We need the bulkhead that carries the pusher motor at the tail of a drone's pod. Take y to starboard and z up from the ground.

The pod's inside here is 67 mm wide at z 248 and 42 at z 274, with its keel at z 212. A 3 mm deck rail lies on the top edge with its underside at z 271, and has a tongue 27.7 wide. An equipment tray at z 222 to 225 ends in a tab 24 wide.

The motor's axis is at y 0, z 246. Its base has four M4 threads on a 30 circle, at 45° to the vertical, and an air window round y 25. Three leads leave at y -17.5 through a rubber grommet 18 high and 9 wide. Thrust is 39 N and peak torque 1.4 N m. The motor runs warm, and cooling air must leave past it. Yearly need: 200.

Thrust and motor heat enter through the motor's base, and torque through its four screws, so I choose 6061-T6 plate, 3 thick. Torque puts only 1.4 / (4 x 0.015) = 23 N on each screw. Everything is a flat profile: one laser cut, then anodising.

The outline follows the pod's inside with room for glue. The top is notched 28 wide for the rail's tongue, which leaves a horn on each side to locate it. A slot 24.3 x 3.3 takes the tray's tab.

Round the motor's axis are a 14 hole and four 4.5 screw holes. The starboard slot, 22 x 11 at y 23, meets the motor's air window and leaves about 3.5 of metal at the plate's edge. The port slot is 18.3 x 9.3 for the grommet. Its narrowest web, to the nearest screw holes, is 2.3.

CAD program (build123d, mm):

```python
"""Firewall."""

import math
from bisect import bisect
from build123d import *

LOW = Align.MIN
MID = Align.CENTER
WALL = 1.05
LINER = WALL + 0.2  # from the outside of a shell to the frames bonded in it
FIT = 0.3  # play of a tab, tube or wire in a hole that is cut or sintered
PLY = 3  # thickness of this plate, and of the tray and deck rail that meet it
CLEAR = {2: 2.4, 3: 3.4, 4: 4.5, 5: 5.5}  # clearance holes by thread
POD_ROWS = (
    (0, 2, 204, 208, 206, 0.55, 0.55),
    (3, 8, 200, 213, 206, 0.55, 0.56),
    (10, 17, 195, 221, 206, 0.55, 0.58),
    (28, 30, 187, 238, 207, 0.56, 0.62),
    (48, 40, 182, 252, 208, 0.57, 0.66),
    (84, 52, 174, 272, 209, 0.58, 0.72),
    (148, 64, 165, 297, 212, 0.6, 0.8),
    (228, 72, 159, 317, 224, 0.62, 0.85),
    (308, 75, 156, 331, 242, 0.64, 0.88),
    (388, 75, 155, 335, 256, 0.66, 0.9),
    (468, 75, 158, 333, 261, 0.66, 0.9),
    (548, 74, 163, 327, 262, 0.66, 0.9),
    (648, 70, 170, 319, 261, 0.66, 0.88),
    (748, 63, 177, 309, 259, 0.64, 0.86),
    (848, 53, 186, 299, 255, 0.62, 0.8),
    (948, 42, 200, 289, 251, 0.6, 0.7),
    (1048, 31, 216, 279, 247, 0.56, 0.56),
)
POD = (POD_ROWS, 4, 2)  # rows, the sides' lean from the crease, the keel's vee
DECK_Z = 274  # hatch, wing saddle and rear deck lift off above this level
FIREWALL_X = 1013
TRAY_Z = 222
TAB = 24  # width of the tabs that locate floor, tray and gear plate
HORN = 7  # width of a frame's horn in the deck rail
FIREWALL_SLOT = (22, 11)
FIREWALL_SLOT_Y = 23
GROMMET = (18, 9)
PHASE_Y = -17.5
PUSHER_Z = 246
PUSHER_BOLTS = 30


def between(rows, x):
    """The row at x, on curves that pass through the given rows and never overshoot them."""
    k = min(max(bisect([row[0] for row in rows], x) - 1, 0), len(rows) - 2)
    step = rows[k + 1][0] - rows[k][0]
    t = (x - rows[k][0]) / step

    def slope(i, column):
        p, q = ((rows[j + 1][column] - rows[j][column]) / (rows[j + 1][0] - rows[j][0]) for j in (max(i - 1, 0), min(i, len(rows) - 2)))
        return 2 * p * q / (p + q) if p * q > 0 else 0

    return [(1 + 2 * t) * (1 - t) ** 2 * a + t * (1 - t) ** 2 * step * slope(k, c) + t * t * (3 - 2 * t) * b + t * t * (t - 1) * step * slope(k + 1, c) for c, (a, b) in enumerate(zip(rows[k], rows[k + 1]))]


def quarter(body, x, way, inset=0):
    """Control points (y, z) of a body's section at x, from its widest line up (way 1) or down, inset from the outside."""
    rows, lean, keel = body
    row, ahead = between(rows, x), between(rows, x + 0.01)
    half, bottom, top = (row[c] + sign * inset * math.hypot(1, (ahead[c] - row[c]) / 0.01) for c, sign in ((1, -1), (2, 1), (3, -1)))
    mid, end, full, vee = (row[4], top, row[5], 0) if way > 0 else (row[4], bottom, row[6], keel)
    rise = full * (end - mid)
    return [(half, mid), (half - abs(rise) * math.tan(math.radians(lean)), mid + rise), (full * half, end + full * half * math.tan(math.radians(vee))), (0, end)]


def ring(body, x, inset=0):
    """A body's whole section at x, flat."""
    curves = [[(side * y, z) for y, z in quarter(body, x, way, inset)][:: side * way] for side, way in ((1, 1), (-1, 1), (-1, -1), (1, -1))]
    return Wire([Edge.make_bezier(*points) for points in curves])


def on_quarter(body, x, way, inset, axis, value):
    """The point (y, z) of a section's upper (way 1) or lower quarter at which y (axis 0) or z has a value."""
    points, low, high = quarter(body, x, way, inset), 0, 1
    for _ in range(30):
        t = (low + high) / 2
        point = [sum(math.comb(3, i) * t**i * (1 - t) ** (3 - i) * p[c] for i, p in enumerate(points)) for c in (0, 1)]
        low, high = (t, high) if (point[axis] - value) * (points[0][axis] - value) > 0 else (low, t)
    return point


def half_width(body, x, z, inset=0):
    """How far a body reaches to the side at a height."""
    return on_quarter(body, x, 1 if z >= between(body[0], x)[4] else -1, inset, 1, z)[0]


def frame_seat(x):
    """Half the width of the notch in a frame's top that the deck rail lies in."""
    return round(min(half_width(POD, x + d, DECK_Z, LINER) for d in (0, PLY))) - HORN


def frame_blank(x):
    """The pod's inside below the deck, notched for the rail."""
    with BuildSketch() as blank:
        add(min((Face(ring(POD, x + d, LINER)) for d in (0, PLY)), key=lambda face: face.area))
        with Locations((0, DECK_Z)):
            Rectangle(200, 100, align=(MID, LOW), mode=Mode.SUBTRACT)
            Rectangle(2 * frame_seat(x), 2 * PLY, mode=Mode.SUBTRACT)
    return blank.sketch


def mortise(z, thick=PLY):
    """Takes the tab of a plate whose underside lies at z."""
    return Face(Wire.make_rect(TAB + FIT, thick + FIT, Plane((0, z + thick / 2, 0))))


with BuildPart() as wall:
    with BuildSketch(Plane.YZ):
        add(frame_blank(FIREWALL_X))
        add(mortise(TRAY_Z), mode=Mode.SUBTRACT)
        with Locations((0, PUSHER_Z)):
            Circle(7, mode=Mode.SUBTRACT)
            with PolarLocations(PUSHER_BOLTS / 2, 4, 45):
                Circle(CLEAR[4] / 2, mode=Mode.SUBTRACT)
            with Locations((FIREWALL_SLOT_Y, 0)):
                SlotOverall(*FIREWALL_SLOT, rotation=90, mode=Mode.SUBTRACT)  # cooling air
            with Locations((PHASE_Y, 0)):
                SlotOverall(*(size + FIT for size in GROMMET), rotation=90, mode=Mode.SUBTRACT)  # in line with the window for the leads in the motor's base
    extrude(amount=PLY)

result = wall.part
```
